Hot glue drips onto the middle of our bench robot, right above a linear guide. Please design the fixed cover that sheds it while the table's bracket travels past.

Heights are from the deck; lengths are from the outer face of the front end block.

- The deck opening is 100 mm wide.
- Two end blocks carry the cover: 104.7 mm wide, 8 mm thick, tops at 13 mm, outer faces 294 mm apart. Each has M3 threads in its outer face, 30 mm either side of centre, and an M4 thread in the middle of each side. All are at height 7.5 mm.
- The moving bracket wraps round the cover. Its channel is 111 mm wide, from height 9 to 17 mm. It sweeps lengths 10 to 284 mm, overrun included.

The cover must never touch the bracket. It is wiped clean daily. We build 300 machines a year.

The bracket leaves a channel only 8 mm high, so the cover is a shallow tray turned upside down, in 1.5 mm stainless 304 that stands wiping. It is laser cut and bent.

The top lies at 16 mm, 1 mm under the moving table. At 108 mm wide it clears the channel by 1.5 mm each side and laps the deck opening by 4 mm, so drips fall outside it.

Along the stroke, the side lips are 6.2 mm deep and end 0.8 mm above the channel's floor. At both ends they run down almost to the deck, as tabs that reach 9.7 mm in from the cover's ends and take the M4 screws. The tabs stop 2 mm short of the bracket's sweep.

End flanges close the front and rear and take the M3 screws. At 294 mm apart inside, just the length over the end blocks, a bend that comes out 0.2 mm short keeps the cover from going on. So they stand 294.4 mm apart, 0.2 mm clear of each block. The side screws are tightened first; the end screws then draw the flanges in. All full-depth edges stop 0.4 mm above the deck. Below the bends, corners stay open by 0.4 mm, and long cut edges are broken 0.2 mm for the hand with the cloth. Where the bends meet, each top corner has a notch 3 mm square, whose short edges would meet the same hand. They are broken 0.2 mm too, with a file after bending; the model shows them sharp, so the drawing must call for it in a note.

The model, in CadQuery:

```python
"""Y cover."""

import cadquery as cq

CLEARANCE = {2.5: 2.9, 3: 3.4, 4: 4.5, 5: 5.5, 6: 6.6}
BRUSH_BREAK = 0.2  # on the cut edges of panels that are too large to tumble
BASE_T = 1.5
SEAM = 0.4
DECK_Z = 100
Y_COVER_W, Y_COVER_Z, Y_COVER_Y, Y_COVER_LIP, Y_COVER_TAB = 108, 116, (64.3, 361.7), 6.2, 9.7
END_T, END_PLAY = 8, 0.2  # the play lies between each end block and the cover's flange
END_Y = (Y_COVER_Y[0] + BASE_T + END_PLAY + END_T / 2, Y_COVER_Y[1] - BASE_T - END_PLAY - END_T / 2)
COVER_SCREW_X, COVER_SCREW_Z = 30, 107.5


def make_y_cover():
    """Sheds drips; the moving bracket passes under its lips. z = 0 is the cover's top, 16 above the deck; the front end
    block's outer face lies at y = 66."""
    t, bend, height = BASE_T, 2 * BASE_T, Y_COVER_Z - DECK_Z - SEAM
    length, middle = Y_COVER_Y[1] - Y_COVER_Y[0], sum(Y_COVER_Y) / 2
    top = cq.Workplane("XY", origin=(0, middle, 0))
    bottom = cq.Workplane("XY", origin=(0, middle, -height))
    upright = (True, True, False)

    # folded tray, open below
    inside = (
        bottom.box(Y_COVER_W - 2 * t, length - 2 * t, height - t, centered=upright)
        .faces(">Z").edges().fillet(t)
    )
    cover = (
        bottom.box(Y_COVER_W, length, height, centered=upright)
        .faces(">Z").edges().fillet(bend)
        .cut(inside)
    )

    # corner notches at the bends, and the seams below them
    notches = top.rarray(Y_COVER_W - bend, length - bend, 2, 2).rect(bend, bend).extrude(-bend)
    seams = (
        bottom.rarray(Y_COVER_W - t, length - 2 * t - SEAM, 2, 2)
        .rect(t, SEAM).extrude(height - bend)
    )
    cover = cover.cut(notches).cut(seams)

    # side lips between the end tabs
    cover = cover.cut(
        bottom.box(Y_COVER_W, length - 2 * Y_COVER_TAB, height - Y_COVER_LIP, centered=upright)
    )

    # the short edges of the corner notches are broken with a file, after bending
    cover = (
        cover.edges()
        .filter(lambda e: e.Length() > 4 * t and e.Center().z < -bend - t)
        .chamfer(BRUSH_BREAK)
    )

    # clearance holes: M3 front and rear, M4 left and right
    screw_z = COVER_SCREW_Z - Y_COVER_Z
    end_holes = (
        cq.Workplane("XZ", origin=(0, middle, 0))
        .pushPoints([(-COVER_SCREW_X, screw_z), (COVER_SCREW_X, screw_z)])
        .circle(CLEARANCE[3] / 2).extrude(length, both=True)
    )
    side_holes = (
        cq.Workplane("YZ")
        .pushPoints([(y, screw_z) for y in END_Y])
        .circle(CLEARANCE[4] / 2).extrude(Y_COVER_W, both=True)
    )
    return cover.cut(end_holes).cut(side_holes)


result = make_y_cover()
```
